This insert sets the speed of an air actuator. It sits in the inner end of a cylinder plug: air must enter the cylinder freely and leave slowly.
- Leaving: 5.7 cm³ a stroke, at about 5.5 bar, in about 0.3 s.
- Seat in the aluminium plug: 10.5 mm bore, 2 mm deep from the plug's inner end. The insert may not stand proud, as the piston comes within 1.5 mm.
- Behind the seat: a 9.525 mm pocket down to 5.5 mm, then a 4 mm hole to the air port.
- The pocket holds a nitrile cup, 4.76 x 9.525 x 2.4 mm, lip towards the piston. It lets air past its outside when filling and seals when emptying. The insert must carry its bore and keep it in place.
- Dry, filtered air, up to 7 bar. 3,000 a year.

Air leaving at this pressure is choked, so the hole alone sets the flow: 0.126 mm² x 200 m/s x 0.8 is about 20 cm³/s, and 5.7 cm³ takes 0.29 s. That is a 0.4 mm orifice.

Brass C360 suits so fine a drill. To keep the drilling short, a 2 mm bore comes 3 mm in from the stem's end, and the orifice runs only through the last 1.4 mm or so.

The stem is 4.76 mm, the cup's own bore. Its end stops 0.5 mm short of the pocket's floor, so air can get in round it.

The flange is turned to 10.56 mm for a press fit of 0.06 mm, then milled to 8.5 mm square. Four short arcs grip the seat, and past the four flats about 6 mm² stays open from the pocket for incoming air, over forty times the orifice.

The model, in FreeCAD:

```python
"""Restrictor. Air comes in past the flats and the check cup's lip, and leaves through the orifice alone. z = 0 faces the piston."""

import math
import FreeCAD as App
import Part
from FreeCAD import Vector

EDGE = 0.3  # broken edges and lead-ins
MOUTH = 0.15  # chamfer that leads the flange into its seat
CHECK_ID = 4.76
FLANGE_D = 10.56
FLANGE_AF = 8.5
FLANGE_T = 2
RESTRICTOR_L, ORIFICE_D, RESTRICTOR_BORE, RESTRICTOR_DEEP = 5, 0.4, 2, 3  # the orifice gives 0.3 s a stroke


def point_of(d, angle=140):
    """The length of a drill's point."""
    return d / 2 / math.tan(math.radians(angle / 2))


def half_section(*points):
    """A closed outline of (radius, z), ready to be revolved about z."""
    corners = [Vector(r, 0, z) for r, z in points]
    return Part.Face(Part.makePolygon(corners + corners[:1]))


def hole(*steps, point=0, mouth=0):
    """What a stepped hole takes away, from z = 0 down. steps: (diameter, depth); point: the drill's angle; mouth: its chamfer."""
    (d, _), top = steps[0], mouth
    outline = [(0, 0), (d / 2 + mouth, 0)] if mouth else [(0, 0)]
    for d, depth in steps:
        outline += [(d / 2, -top), (d / 2, -depth)]
        top = depth
    outline.append((0, -top - (point_of(d, point) if point else 0)))
    return half_section(*outline).revolve(Vector(0, 0, 0), Vector(0, 0, 1), 360)


restrictor = half_section(
    (0, 0), (FLANGE_D / 2, 0), (FLANGE_D / 2, FLANGE_T - MOUTH), (FLANGE_D / 2 - MOUTH, FLANGE_T), (CHECK_ID / 2, FLANGE_T),
    (CHECK_ID / 2, RESTRICTOR_L - EDGE), (CHECK_ID / 2 - EDGE, RESTRICTOR_L), (0, RESTRICTOR_L),
).revolve(Vector(0, 0, 0), Vector(0, 0, 1), 360)
restrictor = restrictor.common(Part.makeBox(FLANGE_AF, FLANGE_AF, RESTRICTOR_L, Vector(-FLANGE_AF / 2, -FLANGE_AF / 2, 0)))
restrictor = restrictor.cut(hole((RESTRICTOR_BORE, RESTRICTOR_DEEP), point=118).translated(Vector(0, 0, RESTRICTOR_L)))
restrictor = restrictor.cut(Part.makeCylinder(ORIFICE_D / 2, RESTRICTOR_L))

result = restrictor
Part.show(result)
```
